- Carries the lowest tray of a serving robot, and the plastic deck cover, above the steel deck plate.
- Datum: the plate's top face, under the tray's middle; x across, y to the rear.
- Four M5 threads in the plate, on 261 (x) x 184 mm (y).
- Tray: four rubber buffers on 184 x 220 mm, with M4 studs 7 mm long. Their seats are 72.65 mm up.
- Deck cover: stands at the same height, on four M4 screws on 100 x 200 mm, driven from above.
- To be bridged: frame members up to 112 mm each side of centre and 35 mm high.
- Room at the top: a circle 179 mm in radius, centred 10 mm ahead of the datum.
- Load: 10 kg on the tray and a 100 N lean on its rim, 205 mm from its middle.
- 2,000 a year.

All eight upper seats share one height and the frame runs underneath, so a simple bridge does the job: a hat section folded from 2.28 mm galvanised sheet, 244 mm long. Its legs stand about 234 mm apart inside, which clears the frame by nearly 5 mm each side.

The buffers sit 26 mm inside the legs, so the top bends little. A lean on the side rim, with the tray full, puts about 210 N on the two near buffers. Over 26 mm that is at most 5.5 N m. Even beside the opening in the top, where some 89 mm³ are left, that is about 62 MPa.

Nobody can hold a nut under the top once the bridge is down, so the eight upper holes are 5.4 mm for M4 clinch nuts. The feet turn outward, where a key reaches their screws. A 130 x 130 mm window in the top takes out about 0.3 kg.

Laser cutting and four bends need no die at 2,000 a year.

The model, in FreeCAD:

```python
"""Tray support. It stands on the deck plate at z = 0; the origin lies 10 mm ahead of the brief's datum, so the tray's middle is at y = 10."""

import FreeCAD as App
import Part
from FreeCAD import Vector
import math

TRAY_Y = 10
TRAY_LEVELS = (341, 567, 793)
BUFFER_H = 10
BUFFERS = [(x, y) for x in (-92, 92) for y in (-110, 110)]  # about the tray's middle
BUFFER_SEATS = [(x, y + TRAY_Y) for x, y in BUFFERS]
PLATE_T = 6.35
PLATE_Z = 252
DECK_FLOOR = PLATE_Z + PLATE_T  # top of the deck plate
SUPPORT_X, SUPPORT_L, SUPPORT_FOOT, SUPPORT_T = 118, 244, 20, 2.28
SUPPORT_SCREWS = [(x, y) for x in (-50, 50) for y in (-90, 110)]
CLINCH_HOLE = 5.4
CLEARANCE = {3: 3.4, 4: 4.5, 5: 5.5, 6: 6.6, 8: 9, 10: 10.5}


def outline(y, *corners):
    """A closed outline, upright at y, through corners (x, z); a third number rounds that corner."""
    points = [Vector(corner[0], y, corner[1]) for corner in corners]
    bends = []  # the points where the outline enters, rounds and leaves each corner
    for i, corner in enumerate(corners):
        point = points[i]
        radius = corner[2] if len(corner) > 2 else 0
        back = (points[i - 1] - point).normalize()
        ahead = (points[(i + 1) % len(points)] - point).normalize()
        middle = point + (back + ahead) * (radius * (1 - math.sqrt(0.5)))
        bends.append((point + back * radius, middle, point + ahead * radius, radius))
    edges = []
    for i, (start, middle, end, radius) in enumerate(bends):
        edges.append(Part.LineSegment(bends[i - 1][2], start).toShape())
        if radius:
            edges.append(Part.Arc(start, middle, end).toShape())
    return Part.Face(Part.Wire(edges))


def grid(width, height, at=(0, 0)):
    """The corners of a rectangle."""
    return [(at[0] + u * width / 2, at[1] + v * height / 2) for u in (-1, 1) for v in (-1, 1)]


def pad(width, height, thickness, radius, at):
    """An upright block with rounded corners, its base centred on the point at."""
    block = Part.makeBox(width, height, thickness, at - Vector(width / 2, height / 2, 0))
    upright = [e for e in block.Edges if e.BoundBox.ZLength > thickness / 2]
    return block.makeFillet(radius, upright)


SUPPORT_TOP = TRAY_LEVELS[0] - BUFFER_H
SUPPORT_FEET = grid(2 * SUPPORT_X + SUPPORT_FOOT + 5, SUPPORT_L - 60, (0, TRAY_Y))


def through(*patterns):
    """Upright holes, each pattern a diameter and its points."""
    return [Part.makeCylinder(d / 2, 400, Vector(x, y, -200)) for d, points in patterns for x, y in points]


def hat(thickness, half, height, foot, y):
    """The section of a bridge of sheet, across x."""
    inner = round(thickness + 0.2)
    outer = inner + thickness
    outside, inside = half + thickness / 2, half - thickness / 2
    return outline(
        y,
        (-half - foot, thickness),
        (-outside, thickness, inner),
        (-outside, height, outer),
        (outside, height, outer),
        (outside, thickness, inner),
        (half + foot, thickness),
        (half + foot, 0),
        (inside, 0, outer),
        (inside, height - thickness, inner),
        (-inside, height - thickness, inner),
        (-inside, 0, outer),
        (-half - foot, 0),
    )


SUPPORT_H = SUPPORT_TOP - DECK_FLOOR

section = hat(SUPPORT_T, SUPPORT_X, SUPPORT_H, SUPPORT_FOOT, TRAY_Y - SUPPORT_L / 2)
support = section.extrude(Vector(0, SUPPORT_L, 0))
support = support.cut(pad(130, 130, SUPPORT_T + 2, 20, Vector(0, TRAY_Y, SUPPORT_H - SUPPORT_T - 1)))
support = support.cut(through((CLEARANCE[5], SUPPORT_FEET), (CLINCH_HOLE, SUPPORT_SCREWS + BUFFER_SEATS)))

result = support
Part.show(result)
```
